Each front leg of a 3.3 kg walking robot, payload included, ends in a slim foot that touches the floor at one point. Four such feet are needed a year.

- The tip is 102 mm from the ankle bolt's axis.
- The foot screws flat onto a holder 5 mm wide that ends 38 mm from the bolt. Its M2.5 threads are 13.5 and 32 mm from the bolt.
- Around the bolt, the ankle's corners sweep a radius of 6.5 mm.
- In walking the floor pushes with about 5 N. In a stumble the whole weight, 32 N, can land on one tip, square to the holder's face, and the foot must not stay bent.
- It must not scratch a lab floor or a student's hand.

The stumble decides the material. Beyond the holder 64 mm of blade stands free, so 32 N bends it with 2,050 N mm. A section 11 mm wide and 2 thick has a modulus of 7.3 mm³, which gives 280 MPa. At the outer screw's hole, 70 mm from the tip, 8.3 mm of width remains and the stress can reach 405. 5052-H32 sheet yields at 160 to 190 and would stay bent; 7075-T6 bears about 470. In walking the same blade gives by only about 1 mm.

A flat profile needs nothing but a laser, and tumbling afterwards takes the sharpness off its edges.

The blade starts 8.5 mm from the bolt, 2 mm outside the ankle's sweep, and has two 2.7 mm holes for its screws. Over the metal's last 30 mm its sides curve in to a tip 3 mm wide, where the bending moment is small. The tip is blunt, with corners rounded to 1 mm. That alone doesn't spare the floor: without a coat, a leaning foot stands on the metal edge across its tip, which tumbling only dulls, and can scratch a vinyl floor as it turns under load. So the metal ends 101 mm from the bolt, and after tumbling its last 10 mm get a dipped rubber coat 1 mm thick, which brings the tip to 102 mm and must be renewed before it wears through to the metal. The rubber is a kind that dries at room temperature, because the heat of an oven could soften 7075-T6. The model shows the metal alone. Square corners at the ankle end can scratch a hand, so those two are rounded to 1 mm as well. A 2 mm hole lies 24 mm from the metal's end.

The model, in CadQuery:

```python
"""Front blade. Along x, which counts from the ankle bolt; the tip is blunt."""

import cadquery as cq

THICK = 2
CLEAR_M2_5 = 2.7
EDGE_RADIUS = 1
BLADE_SCREWS = (13.5, 32)
BLADE_FROM, BLADE_WIDTH, BLADE_POINT, BLADE_TIP, BLADE_EYE, BLADE_EYE_D = 8.5, 11, 30, 3, 24, 2
BLADES = {"Front blade": 102, "Middle blade": 132, "Rear blade": 125}  # ankle bolt to tip
TIP_COAT = 1  # dipped rubber over the last 10 mm, not drawn
reach = BLADES["Front blade"] - TIP_COAT  # where the metal ends

side, tip, shoulder = BLADE_WIDTH / 2, BLADE_TIP / 2, reach - BLADE_POINT
blade = (
    cq.Workplane("XY")
    .moveTo(BLADE_FROM, 0)
    .lineTo(BLADE_FROM, side)
    .lineTo(shoulder, side)
    .tangentArcPoint((reach, tip), relative=False)
    .lineTo(reach, 0)
    .close()
    .extrude(THICK)
    .mirror("XZ", union=True)
    .edges("|Z")
    .edges("<X or >X")
    .fillet(EDGE_RADIUS)
    .faces(">Z")
    .workplane(origin=(0, 0, 0))
    .pushPoints([(x, 0) for x in BLADE_SCREWS])
    .hole(CLEAR_M2_5)
    .faces(">Z")
    .workplane(origin=(0, 0, 0))
    .pushPoints([(reach - BLADE_EYE, 0)])
    .hole(BLADE_EYE_D)
)

result = blade
```
